A mower's blade motor needs a hood that keeps out water jets and gets rid of its heat, up to about 17 W at full load. The motor is 57 mm in diameter and stands 36 mm above the deck's roof, inside a ring 62 mm across and 4 mm high. On top of it lies a soft thermal pad, 1.2 mm thick, to be squeezed to 1 mm. The hood rests on three small bosses 1.35 mm above the roof, 40 mm from the motor's axis at 55, 165 and 290° from the cable's direction, counter-clockwise from above, each with a 2.3 mm pilot hole. A foam seal lies under its edge. A 5 mm cable leaves sideways through a grommet for a 16 mm hole, centred 21.5 mm above the bosses. When the deck is fully raised, the chassis is 50 mm above the roof. Two per mower, 60,000 a year.

Heat decides the material: a sealed plastic hood would keep it in. I die-cast the cover in aluminium A380, with 2.5 mm walls and 1.5° of draft, and powder-coat it against wet grass.

Its ceiling is 37 mm above the roof, so the pad is squeezed to 1 mm and leads heat straight into the metal. Twelve fins run up the side and over the top, adding about 0.010 m² to a plain hood's 0.011 m². At an assumed 12 W/m²K in moving air, 17 W then means 17 / (0.021 × 12) = 67 K above the air, against over 120 K without fins. That is still hot, so steady full load must be tested. The fins taper from 3.8 mm at the foot for the mould.

The top is 45.5 mm above the roof, 4.5 mm clear of the chassis. A flat-sided bay reaches out to 40 mm for the cable, because the grommet needs a flat wall. Three 3 mm feet land on the bosses, so the screws don't crush the seal.

The model, in CadQuery:

```python
"""Motor cover, about the motor's axis: z = 0 lies on the bosses, 1.35 mm above the deck's roof, and the cable leaves along +x."""

import math
import cadquery as cq


def tan(degrees):
    return math.tan(math.radians(degrees))


def polar(r, degrees):
    return r * math.cos(math.radians(degrees)), r * math.sin(math.radians(degrees))


WALL = 3
TRIM_WALL = 2.5
SMALL = 2.9  # thread-forming screws
CLEAR = {SMALL: 3.3}
PLUG_HOLE = 16
MOTOR_H = 36
COVER_SCREW_R = 40
COVER_ANGLES = (0, 110, 235)
COVER_PORT_X, COVER_PORT_Z, COVER_DRAFT, COVER_SEAL = 40, 21.5, 1.5, (2, 1.35)  # foam: free and squeezed
FIN_ANGLES = (30, 80, 100, 120, 140, 190, 210, 230, 250, 270, 310, 330)
FIN_R = (18, 41)
FIN_RISE = 6
FIN_T = 3.8
COVER_H = MOTOR_H + 1 + TRIM_WALL - COVER_SEAL[1]  # a thermal pad leads the motor's heat into it


def port_section(inset):
    """The cable port's outline, with its rounded corners, drawn in by inset."""
    return (
        cq.Sketch()
        .rect(COVER_PORT_X - 2 * inset, 26 - 2 * inset)
        .vertices()
        .fillet(max(3 - inset, 0.3))
    )


def motor_cover_body(inset):
    port_h = COVER_H - 3
    drum = (
        cq.Workplane("XY", origin=(0, 0, -inset))
        .circle(67.8 / 2 - inset)
        .extrude(COVER_H, taper=COVER_DRAFT)
    )
    port = (
        cq.Workplane("XY", origin=(COVER_PORT_X / 2, 0, -inset))
        .placeSketch(
            port_section(inset),
            port_section(inset + port_h * tan(COVER_DRAFT)).moved(cq.Location(cq.Vector(0, 0, port_h))),
        )
        .loft(ruled=True)
    )
    return drum.union(port)


def cover_port():
    return (
        cq.Workplane("YZ", origin=(COVER_PORT_X - 6, 0, COVER_PORT_Z))
        .circle(PLUG_HOLE / 2)
        .extrude(12)
    )


spots = [polar(COVER_SCREW_R, a + 55) for a in COVER_ANGLES]
bosses = cq.Workplane("XY").pushPoints(spots).circle(15 / 2).extrude(WALL, taper=3)
screw_holes = cq.Workplane("XY").pushPoints(spots).circle(CLEAR[SMALL] / 2).extrude(WALL, taper=-2)
fin = (
    cq.Workplane("XY")
    .center((FIN_R[0] + FIN_R[1]) / 2, 0)
    .rect(FIN_R[1] - FIN_R[0], FIN_T)
    .extrude(COVER_H + FIN_RISE, taper=COVER_DRAFT)
)

cover = motor_cover_body(0).union(bosses)
for a in FIN_ANGLES:
    cover = cover.union(fin.rotate((0, 0, 0), (0, 0, 1), a))
cover = cover.cut(motor_cover_body(TRIM_WALL)).cut(cover_port()).cut(screw_holes)

result = cover
```
